Two plastic gears of a hobby servo turn on one fixed axle between the lower and upper case. Heights are from the floor of the lower hole.

- Lower case: hole Ø1.48 mm, 2.0 mm deep. The axle must stand upright in it by itself while the upper case goes on.
- Upper case: socket Ø1.5 mm, mouth at 10.9 mm, end at 13.3 mm.
- Gear bores: Ø1.53 mm, one from 2.05 to 5.15 mm at 2,900 rpm, the other from 5.2 to 10.8 mm at 166 rpm.
- Side load at stall: 68 N, centred at 8.5 mm.
- Greased once, for life.
- 200,000 needed yearly.

The axle must be stiff, smooth and exact in diameter, since its fit sets the play of both gears. Bearing steel 100Cr6, headed from wire, then hardened and ground, gives all three.

At Ø1.5 mm it grips the lower hole by 0.02 mm, leaves the gears 0.03 mm of play and fits the upper socket without any. One plain diameter serves all three fits, so it can be ground straight through.

The load acts 6.5 mm above the lower support in a span of 8.9 mm. The moment is 68 × 6.5 × 2.4 / 8.9 = 119 N·mm, which gives 360 MPa in bending, far below the strength of the hardened steel. The sag is about 0.01 mm.

A length of 13.2 mm stops 0.1 mm short of the socket's end, so the case closes on its own seam and not on the pin. Both ends have 0.2 mm chamfers to enter the plastic.

CAD program (build123d, mm):

```python
"""Long pin."""

from build123d import *

PIN_D = 1.5
PIN_CHAMFER = 0.2
LONG_PIN_L = 13.2
UP = (Align.CENTER, Align.CENTER, Align.MIN)
length = LONG_PIN_L

with BuildPart() as pin:
    Cylinder(PIN_D / 2, length, align=UP)
    chamfer(pin.edges().filter_by(GeomType.CIRCLE), PIN_CHAMFER)

result = pin.part
```
